At each end of a floor scrubber's squeegee, something must touch walls and shelving first, and roll along them without marking them.

Interfaces, from the pivot's axis:

- The pivot is a fixed, upright shoulder screw, 12 mm in diameter. It leaves 20.2 mm between the beam's top face and the screw's head.
- The outermost metal of the squeegee is 23 mm from the axis, toward the wall.
- The part turns freely with no lubrication, in water, detergent and dust.
- Worst load: the machine pushes it against a post with 1,600 N, for a moment.
- It is a wear part, replaced with one hex key.

Quantity: 600 a year.

A roller 70 mm in diameter reaches 35 mm from the axis, so a wall stays 12 mm away from the squeegee's metal.

I make it of solid acetal. It slides on a steel screw without grease, takes up hardly any water and leaves no marks as rubber may. That saves a bearing and its seals. The worst push gives 1,600 / (12 × 19.8) = 6.7 MPa in the bore, which acetal stands for a moment.

The bore is 12.2 mm, and the roller is 19.8 mm high in a gap of 20.2 mm, so dust doesn't jam it. Both rims have 2 mm chamfers, which let it climb over small edges on the wall.

At 600 a year it is turned from bar. The shape is a plain disc with a hole, and a mould would save little.

The model, in CadQuery:

```python
"""Guard roller."""

import cadquery as cq

# (diameter, z) corners of the round body
profile = [(12.2, 0), (66, 0), (70, 2), (70, 17.8), (66, 19.8), (12.2, 19.8)]

result = (
    cq.Workplane("XZ")
    .polyline([(d / 2, z) for d, z in profile])
    .close()
    .revolve(360, (0, 0, 0), (0, 1, 0))
)
```
